In a belt pulley's torque cam, a follower turns on a fixed radial pin of 6.97 mm and runs in a hardened helical slot 12.4 mm wide, changing walls when the engine brakes. From the pulley's axis, the post's surface is at 19.98 mm, the slot's walls reach from 20.3 to 25 mm, and a round cover closes the space at 25.05 mm; the force is up to 1,370 N, in grease, at up to 8,000 rpm of the whole pulley, and 80,000 followers are needed a year.

There is no room for needles between a 7 mm pin and a 12.4 mm slot without thinning the ring, and the follower turns only while the pulley shifts. A plain ring on a greased pin will do: 1,370 / (7 × 4.2) = 47 MPa in the bore.

The outside is 12 mm, so the ring is free of one wall while it rolls on the other. The wall is 2.5 mm.

The width is set by the cover's curve, since the ring's flat outer face meets it at the corners. At 4.2 mm wide the corners just clear; at 4.4 mm they would jam. Rounded edges of 0.2 mm keep them from scraping.

Contact with the slot is about 1.5 GPa, so the ring is 100Cr6, cold formed, hardened to 60 HRC and ground inside and outside.

The model, in CadQuery:

```python
"""Roller."""

import cadquery as cq

ROLLER_D, ROLLER_W = 12, 4.2
PIN_D = 7

roller = (
    cq.Workplane("XY")
    .circle(ROLLER_D / 2)
    .extrude(ROLLER_W)
    .edges("%CIRCLE")
    .fillet(0.2)
    .faces(">Z")
    .workplane(origin=(0, 0, ROLLER_W))
    .hole(PIN_D)
)

result = roller
```
